Wanted: the soft seal between a wooden lid and a rectangular glass spice jar, 220,000 a year. Heights are measured down from the jar's rim, where the lid's cap also lands.

- Lid: its plug is 41 × 44 mm with 3 mm corner radii and ends at 9 mm. From 0 to 6 mm it is cut back to 37 × 40 mm with 1 mm radii; the seal lives there, without glue.
- Jar: bore 43 × 46 mm with 4 mm radii, ±0.3 mm across.

The seal must keep air out when closed, centre the lid, and keep wood off the bore when the lid is pushed sideways. Its grip must hold a filled jar of about 2 N by the lid; we would like it to open with 20 N. Air trapped while closing pushes the lid back up, so trap little. It must not roll or slide off the plug, and it touches food.

Food-grade silicone at 40 Shore A can follow the varying glass and stretch over the plug. The ring is compression moulded with a 36.4 × 39.4 mm opening, 0.6 mm under its seat each way. It is 6.3 mm high, so each shoulder pinches it by 0.15 mm and it cannot roll.

Sealing and gripping are separate jobs. One thin lip, 0.7 mm a side over the bore once fitted, seals only in the last 2.4 mm, so little air is trapped. In the largest mouth it still presses by 0.55 mm. Two ribs lower down, 0.4 mm a side over, grip and centre the lid; a 2 mm notch through both vents the jar until the lip enters.

Under the cap the band widens to 0.4 mm from the glass. That stops a sideways push before the plug, 1 mm away, can touch.

The lip follows the mouth's rounded corners. Grip in clean mouths of nominal or tight size will probably exceed 20 N, and needs testing.

CAD program (CadQuery, mm):

```python
"""Rectangular seal."""

import cadquery as cq

RECT_X = 47
RECT_Y = 50
RECT_RADIUS = 6
GLASS = 2
PLUG_INSET = GLASS + 1
SEAT = 6  # width of the seal's groove, right under the cap
SEAT_INSET = PLUG_INSET + 2
STRETCH = 0.3  # fitting moves the whole section out by so much, to the insets and squeezes below
NIP = 0.15  # each flank pinches the band, so that it can't roll
BAND_INSET = PLUG_INSET - 0.1  # just proud of the plug
COLLAR_INSET, COLLAR, COLLAR_FOOT = GLASS + 0.4, 0.7, 1.1  # the band widens under the cap, and stops the lid sideways
LIP_DROP, LIP_SQUEEZE, LIP_TIP, LIP_ROOT, LIP_RISE = 2.4, 0.7, 0.4, 0.7, 0.7
RIB_DROPS, RIB_SQUEEZE, RIB_TIP, RIB_ROOT, RIB_RISE = (4.3, 5.9), 0.4, 0.3, 0.8, 0.1
VENT = 2  # a notch through both ribs lets the air out until the lip enters


def rect_plan(inset):
    x, y, r = RECT_X / 2 - inset, RECT_Y / 2 - inset, RECT_RADIUS - inset
    return (
        cq.Workplane("XY")
        .moveTo(x, 0)
        .lineTo(x, y - r)
        .tangentArcPoint((-r, r))
        .lineTo(r - x, y)
        .tangentArcPoint((-r, -r))
        .lineTo(-x, r - y)
        .tangentArcPoint((r, -r))
        .lineTo(x - r, -y)
        .tangentArcPoint((r, r))
        .close()
    )


def seal_section(across):
    """A band with its collar, lip and ribs. The cap's underside is z = 0."""
    outside = across / 2 - STRETCH
    bore, band, collar = outside - SEAT_INSET, outside - BAND_INSET, outside - COLLAR_INSET
    fins = [(LIP_DROP, LIP_SQUEEZE, LIP_TIP, LIP_ROOT, LIP_RISE),
            *[(drop, RIB_SQUEEZE, RIB_TIP, RIB_ROOT, RIB_RISE) for drop in RIB_DROPS]]
    points = [(bore, NIP), (bore, -SEAT - NIP), (band, -SEAT - NIP)]
    for drop, squeeze, tip, root, rise in reversed(fins):
        edge = outside - GLASS + squeeze
        points += [(band, -drop - rise), (edge, -drop), (edge, tip - drop), (band, root - drop - rise)]
    points += [(band, -COLLAR_FOOT), (collar, -COLLAR), (collar, NIP)]
    return cq.Workplane("XZ").polyline(points).close()


def seal_vent():
    """The notch in a seal's ribs, at the rear."""
    rear = RECT_Y / 2 - BAND_INSET - STRETCH
    return (
        cq.Workplane("XY", origin=(0, rear, -LIP_DROP - LIP_RISE - SEAT))
        .box(VENT, SEAT, SEAT, centered=(True, False, False))
    )


seal = seal_section(RECT_X).sweep(rect_plan(PLUG_INSET)).cut(seal_vent())

result = seal
```
